A servo's fourth reduction needs its large wheel, 3,000 of them a year. It sits on a steel pinion and passes the torque to it. Zero is the pinion's lower end face.

The pinion offers a round spigot, 2.595 mm in diameter, from 0 to 2.2, with a toothed shoulder of 3.89 above. Its lower end must stand out by 0.1, since it is the thrust face.

The driver has 8 teeth, module 0.3, 25 degrees, profile shift +0.65, tips at 3.26 diameter. Its axis is 5.25 mm away, and the ratio is 3.5 to 1. Allow about 0.04 of backlash in the mesh, 0.006 of it already off the driver.

Other gears turn just below -0.1 and just above 2.4; keep 0.2 from both. The case round the wheel is 8.6 across. The output shaft, 3 in diameter at this height, turns 5.75 from the wheel's axis, on the side away from the driver. At stall the wheel takes 0.5 N m, or about 130 N at the teeth. Greased, dry surroundings.

The ratio gives 28 teeth. The standard centre distance for 36 teeth is 5.4, but there is only 5.25, and the driver is shifted outward as well. So this wheel is shifted inward by about 1.1 modules. Its tips end at 8.32, which leaves 0.14 to the case and 0.09 to the output shaft. Its tips stay wider than the driver's, so the remaining 0.034 of backlash comes off its flanks and not the driver's.

The width of 2.1 is all that the 0.2 gaps allow, and the load needs it: 122 N along the pitch circle is 58 N for each millimetre. That calls for 16MnCr5, turned, ground flat and hobbed. It is welded to the pinion while soft, and the two are case-hardened as one afterwards: a seam in carburised, hardened steel is apt to crack.

The bore is 2.6, a close slip fit that centres the wheel on the spigot and suits a laser seam at its end. A seam 0.3 deep would see 385 N over 2.45 mm², about 160 MPa. The lower face is left square for it. The upper edges have 0.1 chamfers.

CAD program (CadQuery, mm):

```python
"""Wheel 4. Its lower face is at z = 0, which is 0.1 above the pinion's lower end face, the brief's zero."""

import math
import cadquery as cq

CENTRES = 5.25
MODULE = 0.3
PRESSURE_ANGLE, ROOT_ROUND = 25, 0.05
WHEEL_BACKLASH = 0.034  # off each gear's teeth: room for the run-out of hardened, unground gears
PINION_COUNT, PINION_SHIFT = 8, 0.65
COUNT, TIP_D, BORE, WIDTH = 28, 8.32, 2.6, 2.1
GEAR_LEAD_IN = 0.1


def involute(angle):
    return math.tan(angle) - angle


def mate(pinion_count, pinion_shift, count, centres):
    """The shift that meshes the wheel's teeth with the pinion at that distance."""
    alpha, both = math.radians(PRESSURE_ANGLE), pinion_count + count
    working = math.acos(MODULE * both / 2 * math.cos(alpha) / centres)
    return (involute(working) - involute(alpha)) * both / 2 / math.tan(alpha) - pinion_shift


def tooth_outline(plane, count, shift, tip_d):
    """Involute teeth with rounded roots about the origin, the first on +X."""
    alpha = math.radians(PRESSURE_ANGLE)
    pitch_r = MODULE * count / 2
    root_r = MODULE * (count - 2.5 + 2 * shift) / 2
    base_r, tip_r = pitch_r * math.cos(alpha), tip_d / 2
    thickness = MODULE * (math.pi / 2 + 2 * shift * math.tan(alpha)) - WHEEL_BACKLASH

    def polar(r, angle):
        return r * math.cos(angle), r * math.sin(angle)

    def point(r, side, turn):
        half = thickness / (2 * pitch_r) + involute(alpha) - involute(math.acos(min(base_r / r, 1)))
        return polar(r, turn + side * half)

    foot_r, step = root_r + ROOT_ROUND, 2 * math.pi / count
    start_r = max(base_r, foot_r)
    radii = [start_r + (tip_r - start_r) * f for f in (0, 0.15, 0.4, 0.7, 1)]
    outline = plane.moveTo(*point(foot_r, -1, 0))
    for k in range(count):
        turn = k * step
        if start_r > foot_r:
            outline = outline.lineTo(*point(start_r, -1, turn))
        outline = (
            outline.spline([point(r, -1, turn) for r in radii[1:]], includeCurrent=True)
            .threePointArc(polar(tip_r, turn), point(tip_r, 1, turn))
            .spline([point(r, 1, turn) for r in radii[-2::-1]], includeCurrent=True)
        )
        if start_r > foot_r:
            outline = outline.lineTo(*point(foot_r, 1, turn))
        outline = outline.threePointArc(polar(root_r, turn + step / 2), point(foot_r, -1, turn + step))
    return outline.close()


def gear_blank(bore, tip_d, top):
    """Half section of a turned blank, as (radius, z) corners; its lower end is square."""
    inner, outer, c = bore / 2, tip_d / 2, GEAR_LEAD_IN
    return [(inner, 0), (outer, 0), (outer, top - c), (outer - c, top), (inner + c, top), (inner, top - c)]


blank = cq.Workplane("XZ").polyline(gear_blank(BORE, TIP_D, WIDTH)).close().revolve(360, (0, 0, 0), (0, 1, 0))
shift = mate(PINION_COUNT, PINION_SHIFT, COUNT, CENTRES)
teeth = tooth_outline(cq.Workplane("XY", origin=(0, 0, -1)), COUNT, shift, TIP_D + 0.01).extrude(WIDTH + 2)

result = blank.intersect(teeth)
```
